Around the inboard end of each travel drive on a model excavator, a wall must keep soil and stones off the motor's leads. Take the sprocket axle as datum. The wall joins a bracket plate whose outline is an arc of 28 mm radius round the axle, with straight flanks that meet the beam's end plate 41 mm ahead, 20.4 mm below the axle and 13.6 mm above it. The drive's cup, 36 mm in diameter, stands on the axle. A plug 6 mm thick and three leads must lie around it. A cover closes the housing, its outer face 19 mm inboard of the bracket. The ground is 41 mm below the axle. We need 400 a year, for frames that are welded and then painted.

The wall follows the bracket's outline, so the two can be welded edge to face all round. It is a laser-cut strip of S235, 19 mm wide, 1.5 mm thick and about 170 mm long, rolled round the axle and left straight along the flanks. A deep-drawn housing would need a tool that 400 pieces a year don't justify.

The wall's thickness goes inward from the 28 mm radius. Inside, 26.5 mm remains, so there are 8.5 mm between wall and cup for the 6 mm plug and its leads. The lowest point stays 13 mm off the ground. The strip is open toward the beam, where the end plate closes it, and its width brings its edge level with the cover's outer face, so no rim catches soil.

The model, in CadQuery:

```python
"""Shroud."""

import math
import cadquery as cq

WEB = 1.5
PLATE = 4
PITCH = 18
SHOE_T = 1.5
SHOE_LIFT = 4
GROUSER_H = 2.5
PIN_Z = SHOE_LIFT + SHOE_T + GROUSER_H
TEETH = 23  # hunting tooth: a barrel lies in every second gap
SPROCKET_R = PITCH / 2 / math.sin(2 * math.pi / TEETH)
SPROCKET_Y, SPROCKET_Z = -167, PIN_Z + SPROCKET_R
BEAM_REAR = -122
COVER_Z, SHROUD_R, NOSE_Z = 77, 28, (21, 55)
NOSE_Y = BEAM_REAR - PLATE - SPROCKET_Y
BRACKET_Z = 96


def polar(r, angle):
    return (r * math.cos(math.radians(angle)), r * math.sin(math.radians(angle)))


def flank_angle(z, way):
    """Which way the lower (1) or the upper (-1) flank of a drive housing looks; it meets the end plate at the height z."""
    x, y = z - SPROCKET_Z, NOSE_Y
    return math.degrees(math.atan2(y, x) + way * math.acos(SHROUD_R / math.hypot(x, y)))


def flank(z, way, inset=0.0):
    """The two ends of a drive housing's flank, or of one this far inside it: at the end plate and at the round; x is up."""
    angle = flank_angle(z, way)
    nose_x, nose_y = z - SPROCKET_Z, NOSE_Y
    dx, dy = polar(inset, angle)
    return (nose_x - dx, nose_y - dy), polar(SHROUD_R - inset, angle)


SHROUD_W = BRACKET_Z - COVER_Z

(lower_nose, lower_touch), (upper_nose, upper_touch) = [
    flank(z, way) for z, way in zip(NOSE_Z, (1, -1))
]
(lower_nose_in, lower_touch_in), (upper_nose_in, upper_touch_in) = [
    flank(z, way, WEB) for z, way in zip(NOSE_Z, (1, -1))
]

shroud = (
    cq.Workplane("XY")
    .moveTo(*lower_nose)
    .lineTo(*lower_touch)
    .threePointArc((0, -SHROUD_R), upper_touch)
    .lineTo(*upper_nose)
    .lineTo(*upper_nose_in)
    .lineTo(*upper_touch_in)
    .threePointArc((0, WEB - SHROUD_R), lower_touch_in)
    .lineTo(*lower_nose_in)
    .close()
    .extrude(SHROUD_W / 2, both=True)
)

result = shroud
```
